- The free end of a ball screw spins inside a hollow rod that slides over it. This part steadies the end.
- 180 a year, lightly greased, no access after assembly.
- The screw's tip carries a ball bearing, 12 × 24 × 6 mm. From the start of the tip's 15 mm shoulder, the bearing sits at 2 to 8 mm, with a 15.5 mm circlip behind it.
- The rod's bore is 34.5 mm. It slides 290 mm at up to 500 mm/s, and may twist.
- At the extremes of travel other parts come up to 0 mm on one side and 12 mm on the other.
- Air trapped in the rod must get past.
- It must stay on the bearing without extra fasteners. Side load is small.

Sliding in a steel bore with little grease points to acetal, which is also elastic enough to snap over the bearing. It is turned from rod, 34.2 mm outside and 11 mm long, with 0.3 mm of play in the bore. Because it sits on the bearing's outer ring, it slides without spinning.

The seat is 23.92 mm, a light grip. A lip of 23.4 mm behind it holds the bearing, and a flare leads the bearing in. Passing the lip stretches the ring by 0.6 / 23.4 = 2.6%, so the wall must have no weak places. For that reason air passes two milled flats, 31.5 mm across, instead of drilled holes. They open 24 mm² and still leave 3.8 mm of wall beside the seat.

The part in build123d (millimetres):

```python
"""Tip bush."""

from build123d import *

EDGE = 0.5  # lead-in chamfer
TIP_D = 12
TIP_BEARING = (TIP_D, 24, 6)
TIP_BEARING_AT = 2
TIP_L = 11
TIP_BUSH_D, TIP_BUSH_L, TIP_BUSH_HOLE, TIP_FIT, TIP_LIP = 34.2, TIP_L, 21.5, 0.08, 0.3
TIP_FLATS = 31.5  # the air in the rod passes the bush at two flats, which leave its wall whole for the snap
ABOVE = (Align.CENTER, Align.CENTER, Align.MIN)


def outline(points, plane=Plane.XY):
    with BuildSketch(plane) as sketch:
        Polygon(*points, align=None)
    return sketch.sketch


def half_section(*runs):
    """The half section of a round piece from runs of (diameter, z)."""
    return outline([(d / 2, z) for run in runs for d, z in run], Plane.XZ)


def shank(d, z0, z1, edge=EDGE):
    """An outside diameter with a chamfer at both ends."""
    return [(d - 2 * edge, z0), (d, z0 + edge), (d, z1 - edge), (d - 2 * edge, z1)]


def neck(d, z0, z1):
    return [(d, z0), (d, z1)]


def turned(outside, inside=None):
    """A plain turned piece; both profiles rise along z."""
    with BuildPart() as piece:
        revolve(half_section(outside, (inside or neck(0, outside[0][1], outside[-1][1]))[::-1]), Axis.Z)
    return piece.part


TIP_SEAT = TIP_BEARING[1] - TIP_FIT, TIP_BEARING_AT, TIP_BEARING_AT + TIP_BEARING[2]
TIP_BUSH = shank(TIP_BUSH_D, 0, TIP_BUSH_L), [
    *neck(TIP_BUSH_HOLE, 0, TIP_BEARING_AT), *neck(*TIP_SEAT), *neck(TIP_BEARING[1] - 2 * TIP_LIP, TIP_SEAT[2], TIP_SEAT[2] + 1), (TIP_BEARING[1] + 0.2, TIP_BUSH_L),
]

with BuildPart() as bush:
    add(turned(*TIP_BUSH))
    Box(TIP_FLATS, 2 * TIP_BUSH_D, TIP_BUSH_L, align=ABOVE, mode=Mode.INTERSECT)

result = bush.part
```
